On the left of a robot's turning frame, a room full of plug connections needs a removable cover that keeps overspray out, 1,500 times a year. Its milled rim lies 110 mm left of the turning axis; with x forward from that axis and z up from the floor, the rim's outline wraps circles of radius 12 at (−92, 306) and (135, 306), 96 at (150, 486.5) and 20 at (−84, 362), with M6 threads at (−80, 316), (22, 316), (136, 316), (228, 450), (211, 547), (114, 564), (10, 469) and (−90, 368). A deck at z = 300 and a raised motor seat reaching to x = −109 limit the room, and a 1.2 mm gasket is squeezed to 1 mm.

Nothing loads this cover but its screws, so it can be light: a shallow aluminium dish, sand-cast, with its rim faced flat for the gasket.

It is 19 mm deep, with a 5 mm roof and side walls of 6 to 7 mm, and adds 14 mm of depth for the wires. The outline follows the frame's rim, but its lower edge is raised to z = 302, which clears the deck by 2 mm. At the rear it ends at x = −104, 5 mm from the motor's seat.

Each of the eight screws passes through a cast post, 19 mm across at the joint, so tightening presses on the gasket and doesn't bend the roof. The heads sink into 12 mm counterbores and clamp 6 mm of metal. The sides have 4° of draft to leave the sand, and the outer edge is rounded by 7 mm.

CAD program (FreeCAD, mm):

```python
"""Cable cover."""

import math
import FreeCAD as App
import Part
from FreeCAD import Vector

SIDE = Vector(0, -1, 0)  # levels are measured along this normal
CLEARANCE = 6.6  # M6
STOCK = 3  # machining stock on castings
GASKET_GAP = 1


def polar(r, angle, centre=(0, 0)):
    return centre[0] + r * math.cos(math.radians(angle)), centre[1] + r * math.sin(math.radians(angle))


def grown(corners, by):
    return [(u, v, r + by) for u, v, r in corners]


def at(spot, level):
    """The point at spot and level."""
    return Vector(spot[0], 0, spot[1]) + SIDE * level


SHOULDER = (150, 486.5)  # axis 2: ahead of axis 1, above the floor
DECK = 300
CABLE_CASE = [(-92, 306, 12), (135, 306, 12), (*SHOULDER, 96), (-84, 362, 20)]
CABLE_FACE = -110
CABLE_COVER_TOP = -130
CABLE_BOLTS = [(-80, 316), (22, 316), (136, 316), *(polar(86, a, SHOULDER) for a in (-25, 45, 115)), (10, 469), (-90, 368)]
CABLE_BOLT_HEAD = CABLE_FACE - 7


def tangents(corners):
    """For each corner circle of an outline: where the outline meets it, the middle of its arc, and where it leaves."""
    normals = []
    for (u0, v0, r0), (u1, v1, r1) in zip(corners, [*corners[1:], corners[0]]):
        normals.append(math.degrees(math.atan2(v1 - v0, u1 - u0) - math.acos((r0 - r1) / math.hypot(u1 - u0, v1 - v0))))
    arcs = []
    for (u, v, r), come, go in zip(corners, [normals[-1], *normals], normals):
        turn = (go - come) % 360
        arcs.append([polar(r, come + turn * part, (u, v)) for part in (0, 0.5, 1)])
    return arcs


def outline(corners, level):
    arcs = [[at(p, level) for p in arc] for arc in tangents(corners)]
    edges = []
    for arc, following in zip(arcs, [*arcs[1:], arcs[0]]):
        edges.append(Part.Arc(*arc).toShape())
        edges.append(Part.LineSegment(arc[2], following[0]).toShape())
    return Part.Wire(edges)


def stack(corners, rows):
    """A drafted solid of one outline: rows (level, growth of the outline, radius of the edge)."""
    solid = Part.makeLoft([outline(grown(corners, by), level) for level, by, _ in rows], True, True)
    for level, _, edge in rows:
        if edge:
            rim = [e for e in solid.Edges if all(abs(v.Point.dot(SIDE) - level) < 0.001 for v in e.Vertexes)]
            solid = solid.makeFillet(edge, rim)
    return solid


def slab(corners, start, end, draft=2, edge=0):
    return stack(corners, [(start, 0, 0), (end, -abs(end - start) * math.tan(math.radians(draft)), edge)])


def boss(spot, d, start, end, draft=2):
    """A round boss that is d across at its end."""
    height = end - start
    return Part.makeCone(d / 2 + height * math.tan(math.radians(draft)), d / 2, height, at(spot, start), SIDE)


def bore(spot, d, start, end):
    return Part.makeCylinder(d / 2, end - start, at(spot, start), SIDE)


CABLE_COVER = [(-92, DECK + 14, 12), (139, DECK + 14, 12), *CABLE_CASE[2:]]
CABLE_COVER_FACE = CABLE_FACE - GASKET_GAP


def cable_cover_body():
    return slab(CABLE_COVER, CABLE_COVER_FACE + STOCK, CABLE_COVER_TOP, 4, 7)


def cable_cover_rooms():
    dish = stack(CABLE_COVER, [(CABLE_COVER_FACE + 25, -7, 0), (CABLE_COVER_FACE + STOCK, -6, 0), (CABLE_COVER_TOP + 5, -8, 3)])
    return dish.cut([boss(s, 19, CABLE_COVER_TOP, CABLE_COVER_FACE + STOCK, draft=3) for s in CABLE_BOLTS])


cover = cable_cover_body().cut(cable_cover_rooms())

# Takes faces, then bores and holes, out of the part
land = Part.Face(outline(grown(CABLE_COVER, 4), CABLE_COVER_FACE)).extrude(SIDE * (STOCK + 1))
cover = cover.cut(land)
cover = cover.cut([bore(s, 12, CABLE_COVER_TOP - 1, CABLE_BOLT_HEAD) for s in CABLE_BOLTS])
cover = cover.cut([bore(s, CLEARANCE, CABLE_BOLT_HEAD, CABLE_FACE + 0.5) for s in CABLE_BOLTS])

result = cover.removeSplitter()
Part.show(result)
```
